- Earths a sheet-metal case against the roof of its bay and takes up the play between them.
- Case top: 1 mm steel. Datum is its upper face. Two slots, each 5.0 wide and 1.2 long, lie 11.2 apart between centres, along the direction of insertion.
- Bay roof: 1.9 above the datum, 1.8 at the least. It slides over the spring each time the module goes in or out.
- Below the top, 0.25 is free before an insulating film.
- Wanted force about 1 N; it must not jam if pressed flat.
- Dry indoor air, up to 50 °C.
- Two in each module: 1,000,000 a year.

Contact, spring and fastening can all be one strip. I use spring-temper phosphor bronze, 0.08 thick and 4.5 wide, from a progressive die with the bends across the grain.

It is an arch 2.5 high, so the roof presses it down by 0.6. Both flanks slope, and the roof can slide over it either way. The legs pass through the slots and are folded inward under the sheet once in place. Each folded jaw is 2 mm long, more than the slot's 1.2, so it cannot pull out. At rest it reaches 0.14 below the sheet, within the 0.25 that is free.

Under the roof it does not stay within the 0.25. As the flanks flatten, each foot tilts about its inner bend, by an estimated 13°, or 15° with the roof at 1.8. The jaw's end lies 1.2 inward of that bend and drops by 1.2 x sin 15° = 0.3, to about 0.4 below the sheet. With only 0.25 free it would press some 0.15 into the insulating film, and a jaw short enough to stay clear would hardly be longer than its slot. So I ask the film's designer to set the film 0.25 lower, with 0.5 free below the top, which leaves about 0.1 under the jaw. The model draws only the spring and lacks the film.

Pressed flat, each flank would push its foot out by about 0.8 mm. The legs stand near the inner ends of the slots and have just over 0.9 to move outward, so the arch never jams. The force is estimated at 0.9 N and is to be tested.

CAD program (FreeCAD, mm):

```python
"""Spring finger. An arch whose legs go through two slots and are folded under the cover; its feet slide apart as the bay presses it down."""

import FreeCAD as App
import Part
from FreeCAD import Vector

T = 1.0
GAP = 0.1
FINGER_T, FINGER_W, FINGER_L, FINGER_H, FINGER_CREST, FINGER_FOOT = 0.08, 4.5, 10.4, 2.5, 1.6, 0.8
JAW_L = 2

end, under, over = FINGER_L / 2, -T - GAP, FINGER_T / 2
half = [(FINGER_CREST / 2, FINGER_H), (end - FINGER_FOOT, over), (end, over), (end, under)]

# The middle line of the band, closed between the feet, with a radius of 0.3 inside its corners
points = [Vector(-FINGER_W / 2, -y, z) for y, z in half[::-1]] + [Vector(-FINGER_W / 2, y, z) for y, z in half]
core = Part.Face(Part.makePolygon(points + points[:1])).extrude(Vector(FINGER_W, 0, 0))
corners = [e for e in core.Edges if abs(e.tangentAt(e.FirstParameter).x) > 0.9]
core = core.makeFillet(0.3 + FINGER_T / 2, corners)
loop = min(core.Faces, key=lambda f: f.CenterOfMass.x).OuterWire

band = Part.makeFace(
    [loop.makeOffset2D(FINGER_T / 2), loop.makeOffset2D(-FINGER_T / 2)],
    "Part::FaceMakerBullseye",
)
finger = band.extrude(Vector(FINGER_W, 0, 0))

# The opening between the folded feet
opening = Part.makeBox(
    2 * FINGER_W, 2 * (end - JAW_L), 2 * FINGER_T,
    Vector(-FINGER_W, -(end - JAW_L), under - FINGER_T),
)

result = finger.cut(opening)
Part.show(result)
```
